Children push a controller card into this connector body by hand, level with the board, and press its buttons with up to 10 N each, 22 mm from the card's contact edge. The card is 51.6 mm wide and 1.6 mm thick, with edge pads laid out for 40 contacts a side at 1.27 mm; opposed spring strips, 0.5 x 0.3 mm, grip it and run out at the back, then down into four rows of board holes 1.9 mm apart, the upper strips into the two rear rows. Two supports under the body, 10.5 mm either side of its middle, hold it up in front of the board, a 1.6 mm cord is tied to one rear end, and 500 are needed a year.

Eighty contacts must keep their pitch through soldering and rough handling. PBT moulds thin walls accurately and stands the heat.

The body is 57 mm wide, 13 mm deep and 8.6 mm high, with a flat base for the two supports. The slot is 9.4 mm deep, so it takes the lever of a button press over a good length. It leaves 0.15 mm at each side of the card and 0.1 mm above and below. Its mouth flares to 3.2 mm to guide a child's aim.

Each pair of strips has a cavity 0.6 mm wide, with 0.67 mm of wall to the next. The cavities are 5.1 mm high and run out through the front face at their full height. If they ended short of it, behind a slot only 1.8 mm high, their cores couldn't be drawn out. Behind the body, a guide 3.6 mm high holds the 40 longer upper tails in separate holes, so that they meet the board in line. In one piece with the body, it would keep the strips from being fitted: they go in straight from the front and are bent down behind, where the guide would stand in their way from 3.45 mm on. So it is a piece of its own, drawn and moulded apart from the body, 51 mm wide to pass between the cheeks 51.2 mm apart, and pushed up over the bent tails before soldering. The board then keeps it from dropping off. Cheeks at both rear ends carry a 1.9 mm eye for the cord.

The part in CadQuery (millimetres):

```python
"""Edge connector. Origin: the foot of the housing's rear face."""

import cadquery as cq

SIDES = (-1, 1)  # right, left
EDGE_L = 13
EDGE_W = 57
EDGE_H = 8.6
CONTACTS, CONTACT_PITCH, CONTACT_W, CONTACT_T = 40, 1.27, 0.5, 0.3
TAIL_ROWS = (-6.3, -4.4, -2.5, -0.6)  # behind the housing: two rows for the upper contacts, two for the lower
UPPER_Z, LOWER_Z, SLOT_Z, SLOT_DEPTH = 6.3, 1.5, 3.9, 9.4
GUIDE_L, GUIDE_H, EYE_AT = 8, 3.6, (-5.4, 27, 6.4)
CARD_W = 51.6
CARD_T = 1.6
CORD_D = 1.6

cheek = (CONTACTS * CONTACT_PITCH / 2 + 0.2, EDGE_W / 2)

housing = (
    cq.Workplane("XY")
    .box(EDGE_L, EDGE_W, EDGE_H, centered=(False, True, False))
    .faces(">Z")
    .edges()
    .chamfer(0.2)
)
slot = cq.Workplane("XY", origin=(EDGE_L - SLOT_DEPTH / 2, 0, SLOT_Z)).box(SLOT_DEPTH, CARD_W + 0.3, CARD_T + 0.2)
lead_in = (  # lead-in for the card
    cq.Workplane("XZ")
    .polyline([(EDGE_L - 1.6, SLOT_Z), (EDGE_L, SLOT_Z - 1.6), (EDGE_L, SLOT_Z + 1.6)])
    .close()
    .extrude(CARD_W / 2 + 0.15, both=True)
)
housing = housing.cut(slot).cut(lead_in)

ledge = cq.Workplane("XY", origin=(-1, 0, UPPER_Z + 0.4)).box(
    1, 2 * cheek[0], EDGE_H - 1 - (UPPER_Z + 0.4), centered=(False, True, False)
)
housing = housing.union(ledge)  # ledge over the upper tails

for side in SIDES:
    gate_marks = (
        cq.Workplane("XZ", origin=(0, side * (EDGE_W / 2 - 0.15), 0))
        .pushPoints([(5.2, 2), (5.2, 6)])
        .circle(0.5)
        .extrude(-side)
    )
    housing = housing.cut(gate_marks)  # gate marks

cheek_profile = [
    (0, 0),
    (-GUIDE_L, 0),
    (-GUIDE_L, GUIDE_H),
    (EYE_AT[0] - 0.6, GUIDE_H),
    (EYE_AT[0] - 0.6, EDGE_H - 0.7),
    (EYE_AT[0] + 0.6, EDGE_H - 0.7),
    (EYE_AT[0] + 0.6, GUIDE_H),
    (TAIL_ROWS[2], GUIDE_H),
    (TAIL_ROWS[2], UPPER_Z + 0.5),
    (0, UPPER_Z + 0.5),
]
for side in SIDES:
    housing = housing.union(
        cq.Workplane("XZ", origin=(0, side * cheek[0], 0))
        .polyline(cheek_profile)
        .close()
        .extrude(-side * (cheek[1] - cheek[0]))
    )
eyes = (
    cq.Workplane("YZ", origin=(EYE_AT[0], 0, 0))
    .pushPoints([(side * EYE_AT[1], EYE_AT[2]) for side in SIDES])
    .circle((CORD_D + 0.3) / 2)
    .extrude(1, both=True)
)
housing = housing.cut(eyes)

# a cavity for each pair of contacts, open at the front to let its core out
for x0, x1, z0, z1 in (
    (EDGE_L - SLOT_DEPTH, EDGE_L, LOWER_Z - CONTACT_T / 2, UPPER_Z + CONTACT_T / 2),
    (0, EDGE_L - SLOT_DEPTH, LOWER_Z - CONTACT_T / 2, LOWER_Z + CONTACT_T / 2),
    (0, EDGE_L - SLOT_DEPTH, UPPER_Z - CONTACT_T / 2, UPPER_Z + CONTACT_T / 2),
):
    housing = housing.cut(
        cq.Workplane("XY", origin=((x0 + x1) / 2, 0, z0))
        .rarray(1, CONTACT_PITCH, 1, CONTACTS)
        .rect(x1 - x0, CONTACT_W + 0.1)
        .extrude(z1 - z0)
    )

result = housing  # the body alone
```
